- A compass bowl is full of kerosene, which swells and shrinks by 520 mm³ each way between −40 and 70 °C. This part closes the bowl's foot and gives way by that much.
- Datum: the downward-facing seat in the brass bowl, a recess of Ø40.1 and 0.4 mm deep round an opening of Ø38.
- Above the seat the chamber's roof is 1.5 mm away within Ø18 and 2.5 mm away outside that.
- Below is vented air, with the case's floor 5.7 mm from the seat.
- The joint must stay tight against kerosene for the life of the compass.
- 3,000 a year.

Spread over the 38 mm opening, 520 mm³ is a mean movement of 520/1,134 = 0.46 mm. The middle moves more, and it must stay short of the roof at 1.5 mm. A flat sheet would have to stretch to do that. Corrugations let it bend instead.

I use phosphor bronze 0.08 mm thick, which is springy and takes solder. Four ring-shaped waves at 3.6 mm pitch are pressed into a blanked disc. After the 2 mm bend radii they are about 0.35 mm deep, shallow enough to press without tearing.

The waves hang below the seat, so they take none of the room above. The rim is left flat out to Ø40. That gives a soldered band 1 mm wide on the seat, and the recess centres the disc with 0.05 mm a side for solder. I estimate 1.2 mm of movement at the middle, to be tested.

The model, in CadQuery:

```python
"""Diaphragm. The face of its rim that is soldered is z = 0; the corrugations hang below."""

import math

import cadquery as cq

DIAPHRAGM_D = 40
DIAPHRAGM_T = 0.08
WAVES, WAVE_FROM, WAVE_PITCH, WAVE_H, WAVE_R = 4, 4, 3.6, 0.5, 2  # the diaphragm's corrugations
d = DIAPHRAGM_D
t = DIAPHRAGM_T

waves = [(WAVE_FROM + i * WAVE_PITCH / 2, -WAVE_H * (i % 2)) for i in range(2 * WAVES + 1)]
points = [(0, 0), *waves, (d / 2, 0)]
slopes = [math.atan2(z1 - z0, x1 - x0) for (x0, z0), (x1, z1) in zip(points, points[1:])]


def bends(depth):
    """Start, middle and end of each rounded bend, at a depth below the upper face."""
    arcs = []
    for (x, z), a, b in zip(waves, slopes, slopes[1:]):
        middle = (a + b) / 2
        r = math.copysign(WAVE_R, b - a)  # positive in a valley, negative on a crest
        to_centre = r / math.cos((b - a) / 2)
        cx = x - to_centre * math.sin(middle)
        cz = z + to_centre * math.cos(middle)
        arcs.append(
            [(cx + (r + depth) * math.sin(h), cz - (r + depth) * math.cos(h)) for h in (a, middle, b)]
        )
    return arcs


profile = cq.Workplane("XZ").moveTo(0, 0)
for start, middle, end in bends(0):
    profile = profile.lineTo(*start).threePointArc(middle, end)
profile = profile.lineTo(d / 2, 0).lineTo(d / 2, -t)
for start, middle, end in reversed(bends(t)):
    profile = profile.lineTo(*end).threePointArc(middle, start)
profile = profile.lineTo(0, -t).close()

result = profile.revolve(360, (0, 0, 0), (0, 1, 0))
```
